When a child raises the robot's left arm sideways it has to stay up, and the rear half of the shoulder cap provides that hold. The arm weighs about 20 g, with its centre some 50 mm from the lift axis. That axis runs fore and aft, 14.8 mm out along the shoulder axis from the torso and 1 mm below it. From the seam, which contains the shoulder axis, the arm's barrel reaches 6.8 mm back, with a 7.4 mm bore; a 7 x 2 mm O-ring lies on its rear face and needs squeezing to 1.6 mm. The arm's 12 mm neck swings through 90°, from hanging to straight out. The front half has a 4.3 mm post with a 1.6 mm pilot hole on the lift axis, its tip 0.8 mm past the seam; it takes a 2 x 8 mm thread-forming screw with a 3.8 mm head. A 7.4 mm shoulder round that post backs the barrel's front face. The driving shaft, 9.1 mm across, has a 12 mm square head from 2 to 4 mm out. The cap must look metallic blue. One per robot makes 200,000 a year.

Holding the arm takes about 0.02 x 9.81 x 50 = 10 mN m, which a squeezed rubber ring can give without any spring or ratchet. Its real friction is to be tested.

An 11.2 mm seat stands 6.8 + 1.6 = 8.4 mm behind the seam and squeezes the 2 mm cord by a fifth. From its middle a 7 mm tube goes forward through ring and barrel. The tube centres the ring, is the arm's rear pivot, and takes the front half's post in a socket at its end.

The screw goes down the same tube from behind. Its head seats 2.3 mm from the seam, so it is sunk deep, and one screw closes the cap.

The shell is ABS, injection moulded with a 1.5 mm wall and sprayed blue. Half a square pocket holds the shaft's head, and a slot with sides leaning 4° frees the arm's neck from the underside to the outer end.

Thick spots cool slowly and can sink, which shows under metallic paint, so three places are hollowed to about 1.5 mm. An inside that didn't follow the raised panel would leave 1.5 + 1 = 2.5 mm there, so it goes 1 mm deeper behind the panel. A seat left solid round the screw's well would be (11.2 - 4.6) / 2 = 3.3 mm thick. The well is therefore 8.2 mm wide from the outside down to 9.9 mm from the seam, which leaves (11.2 - 8.2) / 2 = 1.5 mm round it and 9.9 - 8.4 = 1.5 mm under the ring. Its wide mouth shows in the panel. Behind the square pocket, a core only 8.8 mm wide would leave solid corners 7.3 - 4.4 = 2.9 mm thick. The core is 11.6 mm wide and ends 1.5 mm under the outside, which leaves 7.3 - 5.8 = 1.5 mm beside it; the pocket's two sides still keep the shaft's head from turning.

CAD program (CadQuery, mm):

```python
"""Left cap back."""

import math
import cadquery as cq

WALL = 1.5
DRAFT = 1
FAR = 45  # a length that runs out of any shell
WINDOW_LEAN = 4
CLEAR_D = 2.3
BOSS_D = 4.3
WELL_D = 7
WELL_BORE = 4.4
SPIGOT, SEAT, CORE_DRAFT = 0.8, 2.3, 0.6
STOUT_GAP = 1.6
RING_SEAT_D = 11.2
JOURNAL_D = 9
SHAFT_HEAD = (12, 2, 4)
CAP_ROWS = [(0.4, -13.8, 13.6, 13), (3, -14.5, 14, 13.7), (10, -15, 14.2, 14.2), (18, -14.5, 14.2, 14), (23, -11.5, 13.6, 12.8), (26, -7, 11.6, 10.8), (27.2, -3.5, 9.5, 9)]
CAP_FULLNESS, CAP_PANEL, CAP_SLOT = (4.6, 2.3), (4.6, 20.6, -9, 1), 7.3
CAP_FACET, CAP_FACET_FROM, CAP_FACET_ANGLE = [(-10, -15), (27.4, -15, 13), (27.4, 25), (-10, 25)], 7.6, 33  # round its lower and outer edge
LIFT_AT = (14.8, -1)
ARM_HALF = 6.8
ARM_NECK = 6


def slope(angle):
    return math.tan(math.radians(angle))


def oblong(u0, u1, v0, v1, radius=0):
    return [(u0, v0, radius), (u1, v0, radius), (u1, v1, radius), (u0, v1, radius)]


def outline(corners, level, grow=0.0):
    """A closed wire at y = level through anticlockwise corners (x, z, radius), grown outward by so much."""
    points = [complex(*c[:2]) for c in corners]
    bends = []
    for k, p in enumerate(points):
        come, go = ((b - a) / abs(b - a) for a, b in ((points[k - 1], p), (p, points[(k + 1) % len(points)])))
        turn = math.atan2((go / come).imag, (go / come).real)
        out = -1j * (come + go) / abs(come + go)
        p += out * grow / math.cos(turn / 2)
        convex = math.copysign(1, turn)
        radius = max(corners[k][2] + grow * convex, 0.2) if corners[k][2:] and corners[k][2] else 0
        run = radius * abs(math.tan(turn / 2))
        bend = (p - come * run, p - out * convex * radius * (1 / math.cos(turn / 2) - 1), p + go * run)
        bends.append([(q.real, q.imag) for q in bend] if radius else [(p.real, p.imag)])
    wire = cq.Workplane("XZ", origin=(0, level, 0)).moveTo(*bends[0][0])
    for k, (start, *arc) in enumerate(bends):
        if k:
            wire = wire.lineTo(*start)
        if arc:
            wire = wire.threePointArc(*arc)
    return wire.close().val()


def tiers(corners, *levels):
    """A loft through one outline at several (level, grow)."""
    return cq.Workplane(obj=cq.Solid.makeLoft([outline(corners, *level) for level in levels], True))


def prism(corners, start, end, draft, grow=0.0):
    """An extrusion that has the outline's size at start and narrows by the draft; a negative draft widens it."""
    return tiers(corners, (start, grow), (end, grow - abs(end - start) * slope(draft)))


def post(d, start, end):
    """A round post or hole about the screw, d across at start, that widens by the core's draft."""
    x, z = LIFT_AT
    length = end - start
    return cq.Workplane(obj=cq.Solid.makeCone(d / 2, d / 2 + length * slope(CORE_DRAFT), length, cq.Vector(x, start, z), cq.Vector(0, 1, 0)))


def section(along, low, high, height, base=0.0, lean=0.0):
    """Half a section of a shell: from low to high on the parting, and so high toward the side."""
    widest = (low + high) / 2
    a, b = ((2 ** (-1 / n) - 0.5) / 0.375 for n in CAP_FULLNESS)
    draft = height * slope(1.5 * DRAFT)
    poles = [(low, base), (low + a * draft, a * height), (widest + a * (low - widest + draft), height), (widest, height), (high - b * draft, b * height), (high, base)]
    first, rising, before, top, falling, last = (cq.Vector(along + lean * w, w, u) for u, w in poles)
    middle = a / (a + b)
    curve = cq.Edge.makeSpline(
        [first, top, last],
        tangents=[(rising - first) * (3 / middle), (top - before) * (3 / middle), (last - falling) * (3 / (1 - middle))],
        parameters=[0.0, middle, 1.0],
        scale=False,
    )
    return cq.Wire.assembleEdges([curve, cq.Edge.makeLine(last, first)])


def evenly(rows, count):
    """So many rows at even steps, on curves that pass through the given ones and never overshoot them."""
    steps = [math.hypot(b[0] - a[0], max(abs(v - u) for u, v in zip(a[1:4], b[1:4]))) for a, b in zip(rows, rows[1:])]
    rates = [[(v - u) / h for u, v in zip(a, b)] for a, b, h in zip(rows, rows[1:], steps)]
    slopes = [rates[0], *([2 * p * q / (p + q) if p * q > 0 else 0 for p, q in zip(a, b)] for a, b in zip(rates, rates[1:])), rates[-1]]
    run, out = [0], []
    for step in steps:
        run.append(run[-1] + step)
    for i in range(count):
        s = run[-1] * i / (count - 1)
        k = max(j for j, r in enumerate(run[:-1]) if r <= s)
        t, h = (s - run[k]) / steps[k], steps[k]
        out.append([(1 + 2 * t) * (1 - t) ** 2 * a + t * (1 - t) ** 2 * h * p + t * t * (3 - 2 * t) * b + t * t * (t - 1) * h * q for a, b, p, q in zip(rows[k], rows[k + 1], slopes[k], slopes[k + 1])])
    return out


def half(rows, wall=0.0, count=12):
    """One half of a smooth body through rows (along, low, high, height), with draft on its ends.
    With a wall: the room inside it, which reaches past the parting."""
    if wall:
        fine, rows = evenly(rows, 240), []
        first, last = fine[0][0] + wall, fine[-1][0] - wall
        for row in ([min(max(r[0], first), last), *r[1:]] for r in fine[::4]):
            near = [(r, math.sqrt(wall**2 - (r[0] - row[0]) ** 2)) for r in fine if abs(r[0] - row[0]) < wall]
            row[1:4] = max(r[1] + d for r, d in near), min(r[2] - d for r, d in near), min(r[3] - d for r, d in near)
            if row[3] > 0.8 and row[2] - row[1] > 2 and (not rows or row[0] > rows[-1][0] + 0.01):
                rows.append(row)
    base = -0.5 if wall else 0.0
    wires = [section(*row, base=base, lean=slope(0.7 * DRAFT) * (1 - 2 * k / (count - 1))) for k, row in enumerate(evenly(rows, count))]
    return cq.Workplane(obj=cq.Solid.makeLoft(wires))


def well_bore():
    """Room for head and driver, the hole for the shank, and the socket for the post's tip."""
    x, z = LIFT_AT
    head, hole, socket = WELL_BORE / 2, CLEAR_D / 2, BOSS_D / 2 + 0.15
    bore = [(0, -2), (socket, -2), (socket, SPIGOT), (hole, SPIGOT), (hole, SEAT), (head, SEAT), (head + FAR * slope(CORE_DRAFT), FAR), (0, FAR)]
    return cq.Workplane("XY", origin=(x, 0, z)).polyline(bore).close().revolve(360, (0, 0), (0, 1))


def cap_half(supports):
    """Half the shoulder cap: a raised panel outside, a slot for the arm, and a pocket for the shaft's square head."""
    (start, end, bottom, rise), (x, z), (size, near, far) = CAP_PANEL, LIFT_AT, SHAFT_HEAD
    neck, depth = ARM_NECK + 0.1, max(row[3] for row in CAP_ROWS)
    slot = [(x - neck, -20), (32, -20), (32, z + neck), (x + 8, z + neck), (x + 6, z + 8.5, 2), (x - neck, z + 6)]
    pocket = prism(oblong(-1, far + 1.3, -size / 2 - 1.3, size / 2 + 1.3), -1, 20, -CORE_DRAFT)
    raised = [(at, low - rise, high + rise, deep + rise) for at, low, high, deep in CAP_ROWS]

    def facet(wall):
        return tiers(CAP_FACET, *((y, (CAP_FACET_FROM - y) * slope(CAP_FACET_ANGLE) - 1.2 * wall) for y in (-1, depth + 3)))

    def frame(base, wall):
        """The panel's edge, or that of the room behind it."""
        return tiers(oblong(start, end, bottom, 20, 5.5), *((y, grow - 1.2 * wall) for y, grow in ((base, 0.9), (depth - 2, 0.6), (depth + 2, -2.2))))

    lining = half(CAP_ROWS, WALL)
    panel = half(raised).intersect(frame(-1, 0))
    room = (
        lining.intersect(facet(WALL))
        .union(half(raised, WALL).intersect(frame(-0.3, WALL)))  # it goes deeper behind the panel
        .cut(supports)
        .cut(pocket)
        .union(prism(oblong(near - 0.1, far + 0.1, -size / 2 - 0.12, size / 2 + 0.12), -1, size / 2 + 0.05, CORE_DRAFT))
        # a core that leaves one wall beside and behind it
        .union(prism(oblong(near + 0.1, far - 0.1, WALL - size / 2 - 1.3, size / 2 + 1.3 - WALL), 0, 20, CORE_DRAFT).intersect(lining))
    )
    journal = cq.Workplane("YZ", origin=(-1, 0, 0)).circle((JOURNAL_D + 0.2) / 2).extrude(near + 1.5)
    return (
        half(CAP_ROWS)
        .intersect(facet(0))
        .union(panel)
        .cut(room)
        .cut(journal)
        .cut(prism(slot, -1, CAP_SLOT, WINDOW_LEAN, 0.44).cut(supports))
    )


def make_left_cap_back():
    # a tube from this shell's wall, down which the screw goes, and the ring's seat
    supports = post(WELL_D, -1, FAR).union(post(RING_SEAT_D, ARM_HALF + STOUT_GAP, FAR))
    # the well is wide behind the ring's seat, so that this is no thicker than the wall
    return cap_half(supports).cut(well_bore()).cut(post(RING_SEAT_D - 2 * WALL, ARM_HALF + STOUT_GAP + WALL, FAR))


result = make_left_cap_back()
```
